Design the shaft that carries the toothed sector in a dial gauge's movement. The sector swings about 35 degrees and drives a pinion with 0.3 mm module teeth, so it must run true and must never slip on its shaft.

Measure from the inner face of the back plate. The front plate's inner face is 13 mm away. Both plates are 1 mm thick with 2 mm reamed bearings. The sector is 1 mm thick with a 3 mm reamed bore, and its rear face belongs at 8.5 mm. A dial lies 1.5 mm in front of the front plate, and a pillar's surface is 8.3 mm from the shaft's axis.

Forces are tiny, about 0.1 N from the linkage, but friction shows directly in the reading. It runs dry. One per gauge, 200,000 a year.

Two pivots and a seat that must share one axis call for turning. The pivots are 1.96 mm, which leaves 0.04 mm to run in the bearings; being small, they keep the friction's lever short. Shoulders 12.8 mm apart give 0.2 mm of end play between the plates.

From the back, a 4.5 mm body ends at 8.5 mm and is the face the sector is pressed against. Next comes a 3.03 mm seat, a press fit in the bore. The seat is turned a little proud of the sector and staked over it to a 3.7 mm bead, so the sector is held by more than friction. In front the shaft drops to 2.6 mm, so the sector slides on freely until it reaches its seat.

I choose C260 because staking needs ductile brass; leaded bar would turn faster but may crack there. Small chamfers lead the pivots into the plates.

The part in FreeCAD (millimetres):

```python
"""Arbor, drawn as staked. z = 0 is the back plate's rear face, 1 mm behind the inner face that the brief measures from."""

import FreeCAD as App
import Part
from FreeCAD import Vector

RUN = 0.04
PRESS = 0.03
END_PLAY = 0.1
PLATE_W = 15.5
PLATE_T = 1
PLATE_GAP = 13
PIVOT_D = 2
SEAT_D = 3
ARBOR_D = 4.5
ARBOR_NECK, ARBOR_BEAD = 2.6, (3.7, 0.3)
SECTOR_T = 1
LINK_W = 26
BACK_W = PLATE_W + PLATE_T
FRONT_W = BACK_W + PLATE_GAP
SECTOR_W = LINK_W - SECTOR_T
SHAFT_CHAMFER = 0.1
ARBOR_NOSE = (PIVOT_D - RUN - 2 * SHAFT_CHAMFER, SHAFT_CHAMFER)
ARBOR_STEPS = [(PIVOT_D - RUN, BACK_W + END_PLAY), (ARBOR_D, SECTOR_W), (SEAT_D + PRESS, LINK_W),
               (ARBOR_BEAD[0], LINK_W + ARBOR_BEAD[1]), (ARBOR_NECK, FRONT_W - END_PLAY), (PIVOT_D - RUN, FRONT_W + PLATE_T + END_PLAY)]


def rod(diameter, length, z=0):
    """A round feature on the Z axis of the piece being built, from z upward."""
    return Part.makeCylinder(diameter / 2, length, Vector(0, 0, z))


def rim(shape, diameter, z):
    """The circular edges of one diameter at height z."""
    return [e for e in shape.Edges
            if isinstance(e.Curve, Part.Circle)
            and abs(e.Curve.Radius - diameter / 2) < 1e-4
            and abs(e.CenterOfMass.z - z) < 1e-4]


steps = ARBOR_STEPS
nose = ARBOR_NOSE

rods = []
start = PLATE_W
for diameter, end in steps:
    rods.append(rod(diameter, end - start, start - PLATE_W))
    start = end
shaft = rods[0].multiFuse(rods[1:]).removeSplitter()

# the foot of the shaft and the front shoulder
edges = rim(shaft, steps[0][0], 0) + rim(shaft, steps[-2][0], steps[-2][1] - PLATE_W)
shaft = shaft.makeChamfer(SHAFT_CHAMFER, edges)

tip = Part.makeCone(diameter / 2, nose[0] / 2, nose[1], Vector(0, 0, end - PLATE_W))
shaft = shaft.fuse(tip).removeSplitter()

result = shaft
Part.show(result)
```
